Design the shell that closes the rear end of a baggage vehicle's belt deck. It covers the belt drive and carries the main switch and an emergency stop.

Datum: the deck end plate's outer face, the middle plane and the ground. The drive stands 40 mm out and reaches 463 mm to one side. The switch, centred 302 to the other side and 383 high, has a 22 mm neck, a body 50 deep, cables that need 60 mm behind it, and four M4 screws on a 48 mm square; the stop, a 22 mm control, is in the middle at the same height. A 30 mm square prop runs down the plate's middle.

Two steel brackets at ±285 carry people's weight: an M6 thread on top, 116 out and 480 high, and an M5 below, 21 out and 242 high. A light beam must cross above the top, 113 out and 497 high, between heads about 790 apart, each held by two M3 screws 18 apart. A separate liner closes the belt side. Stay within 170 out, 1,050 wide and 600 high. 200 a year; big tools are out of reach.

The upper screws stand 116 mm out and need flat plastic round them, so the face lies 142 mm out. Inside the wall that leaves 138 - 50 = 88 mm behind the switch for its cables. The shell is 932 mm wide at its face and 947 at the open rim, clear of the drive.

At this size and volume I thermoform it from 9 mm ABS sheet over one tool, for a nominal 3.5 mm wall: the sheet over the tool's base, 0.24 m², stretches to 0.60 m², and so thins to about 9 x 0.24 / 0.60 = 3.6 mm on average. That asks for one pulling direction, 3° of draft on every side and rounded edges: 8 mm in general, 35 mm along the lower front. The rim and all openings are routed afterwards.

The top is a low rail between two raised ears. Their inner cheeks are drilled for the light beam's heads. Over the brackets the holes are 12.5 and 9.5 mm, wide enough for steel limiters and the scatter of forming, so the screws clamp on steel and the plastic can't creep. A 36 mm notch in the bottom clears the prop.

The model, in build123d:

```python
"""Rear guard. The end plate's outer face lies at x = 450.35, and +x points out from it; y = 0 is the middle plane, with the drive on the -y side, and z = 0 is the ground."""

import math
from collections import namedtuple
from functools import cache
from build123d import *

PLATE_T = 6.35
CLEAR = {3: 3.4, 4: 4.5, 5: 5.5, 6: 6.6, 8: 9}
FORMED_HOLE = 9.5
RAIL_HOLE = 12.5
SIDES = (1, -1)  # the plus side first, then the minus side
DECK_REAR = 444
FOOT_Y = 378
REAR_STAY = 30
REAR_STAY_X = DECK_REAR + PLATE_T + REAR_STAY / 2
Guard = namedtuple("Guard", "turn face rim peak round ear_top ear_foot")
REAR = Guard(0, 592, DECK_REAR, 542, 35, 403, 385)
GUARD_Y, GUARD_LOW, CREASE_Z, KNEE_Z, GUARD_RAIL, GUARD_TOP, TIP_Z = 466, 245, 342, 402, 482, 512, 515
GUARD_WALL, GUARD_EDGE, RIM_GAP = 3.5, 8, 1.2
GUARD_DRAFT = 3
TAPER = math.tan(math.radians(GUARD_DRAFT))
BRACKET_Y = 285
BRACKET_FOOT = 21
BRACKET_SCREW_IN = 26
CELL_SCREWS = 18
EAR_IN = 29
BEAM_HOLE = 6.5
SWITCH_Z = 383
SWITCH_HOLE = 22.5
MAIN_SWITCH_Y = 302
REAR_SWITCHES = (0, MAIN_SWITCH_Y)
MAIN_SWITCH_HOLES = 48
HIGH = (Align.CENTER, Align.CENTER, Align.MAX)


def tan(degrees):
    return math.tan(math.radians(degrees))


def seat(point, way):
    """A place on a face, its z pointing out of the face."""
    return Plane(point, z_dir=way).location


def grid(dx, dy, z=0.0):
    return [Pos(a * dx / 2, b * dy / 2, z) for a in SIDES for b in SIDES]


def holes(places, d, depth, above=0.0):
    """Round holes down from each place, in the part being built."""
    with Locations(*[p * Pos(0, 0, above) for p in places]):
        Cylinder(d / 2, depth + above, align=HIGH, mode=Mode.SUBTRACT)


def round_corners(sketch, points, radius):
    fillet([sketch.vertices().sort_by_distance((*p, 0))[0] for p in points], radius)


def creases(part):
    """The edges at which two faces meet at an angle."""
    sides = {}
    for face in part.faces():
        for edge in face.edges():
            sides.setdefault(edge, []).append(face.normal_at(edge @ 0.5))
    return ShapeList(edge for edge, normals in sides.items() if len(normals) == 2 and normals[0].dot(normals[1]) < 0.999)


def mirrored(half):
    """A closed outline from its half on +x."""
    return [*half, *[(-x, y) for x, y in half[::-1]]]


def lean(g):
    """Degrees by which a guard's liner leans back."""
    return math.degrees(math.atan2(g.peak - g.rim, TIP_Z - KNEE_Z))


def rail_z(g, x):
    return GUARD_RAIL + (g.face - x) * TAPER


def sill_z(g, x):
    return GUARD_LOW - (g.face - x) * TAPER


def on_rail(g, x, y):
    return seat((x, y, rail_z(g, x)), (TAPER, 0, 1))


def on_sill(g, x, y):
    return seat((x, y, sill_z(g, x)), (TAPER, 0, -1))


def on_ear(g, side):
    """The middle of an ear's inner cheek."""
    out = Vector(0, -side * (GUARD_TOP - GUARD_RAIL), g.ear_top - g.ear_foot).normalized()
    back = Vector(-1, 0, 0) + out * TAPER
    middle = Vector(g.face, side * (g.ear_top + g.ear_foot) / 2, (GUARD_RAIL + GUARD_TOP) / 2)
    return Plane(middle + back * EAR_IN, x_dir=back * -side, z_dir=out + Vector(TAPER, 0, 0)).location * Pos(0, 1, 0)


def on_face(g, y):
    return Plane.YZ.location * Pos(y, SWITCH_Z, g.face)


def rail_seats(g):
    return [on_rail(g, g.face - BRACKET_SCREW_IN, s * BRACKET_Y) for s in SIDES]


def sill_seats(g):
    return [on_sill(g, g.rim + PLATE_T + BRACKET_FOOT, s * BRACKET_Y) for s in SIDES]


def pair(places, z):
    return [p * Pos(s * CELL_SCREWS / 2, 0, z) for p in places for s in SIDES]


MAIN_SWITCH_SEATS = [on_face(REAR, MAIN_SWITCH_Y) * p for p in grid(MAIN_SWITCH_HOLES, MAIN_SWITCH_HOLES)]
GUARD_RUN_OUT = 20  # the forming tools reach this far past the rim


@cache
def guard_body(g, inset):
    depth = g.face - g.rim + GUARD_RUN_OUT
    half = [(FOOT_Y, GUARD_LOW), (GUARD_Y, CREASE_Z), (GUARD_Y, GUARD_TOP), (g.ear_top, GUARD_TOP), (g.ear_foot, GUARD_RAIL)]
    with BuildPart() as body:
        with BuildSketch(Plane.YZ.offset(g.face - depth)) as outline:
            Polygon(*mirrored(half), align=None)
            offset(amount=depth * TAPER - inset, kind=Kind.INTERSECTION)
            round_corners(outline, [(s * g.ear_foot, GUARD_RAIL) for s in SIDES], 2 + inset)
        extrude(amount=depth - inset, taper=GUARD_DRAFT)
        fillet(body.edges().filter_by(Axis.Y).group_by(Axis.X)[-1].sort_by(Axis.Z)[0], g.round - inset)
        fillet([e for e in creases(body.part) if e.center().X > g.rim], GUARD_EDGE - inset)
    return body.part


def guard(g, switches):
    rim, top = g.rim + RIM_GAP, TIP_Z + 30
    with BuildPart() as shell:
        add(guard_body(g, 0))
        add(guard_body(g, GUARD_WALL), mode=Mode.SUBTRACT)
        with BuildSketch(Plane.XZ):
            Polygon((0, 0), (rim, 0), (rim, KNEE_Z), (rim + (top - KNEE_Z) * tan(lean(g)), top), (0, top), align=None)
        extrude(amount=2 * GUARD_Y, both=True, mode=Mode.SUBTRACT)
        cheeks = [on_ear(g, s) for s in SIDES]
        holes([on_face(g, y) for y in switches], SWITCH_HOLE, GUARD_WALL + 1, 1)
        holes(rail_seats(g), RAIL_HOLE, GUARD_WALL + 1, 1)
        holes(sill_seats(g), FORMED_HOLE, GUARD_WALL + 1, 1)
        holes(cheeks, BEAM_HOLE, GUARD_WALL + 1, 1)
        holes(pair(cheeks, 0), CLEAR[3], GUARD_WALL + 1, 1)
    return shell.part


STAY_NOTCH = (REAR_STAY + 6, REAR_STAY_X + REAR_STAY / 2 + 6)

with BuildPart() as shell:
    add(guard(REAR, REAR_SWITCHES))
    with Locations((STAY_NOTCH[1], 0, GUARD_LOW)):  # notch for the rear stay
        Box(100, STAY_NOTCH[0], 30, align=(Align.MAX, Align.CENTER, Align.CENTER), mode=Mode.SUBTRACT)
    holes(MAIN_SWITCH_SEATS, CLEAR[4], GUARD_WALL + 1, 1)

result = shell.part
```
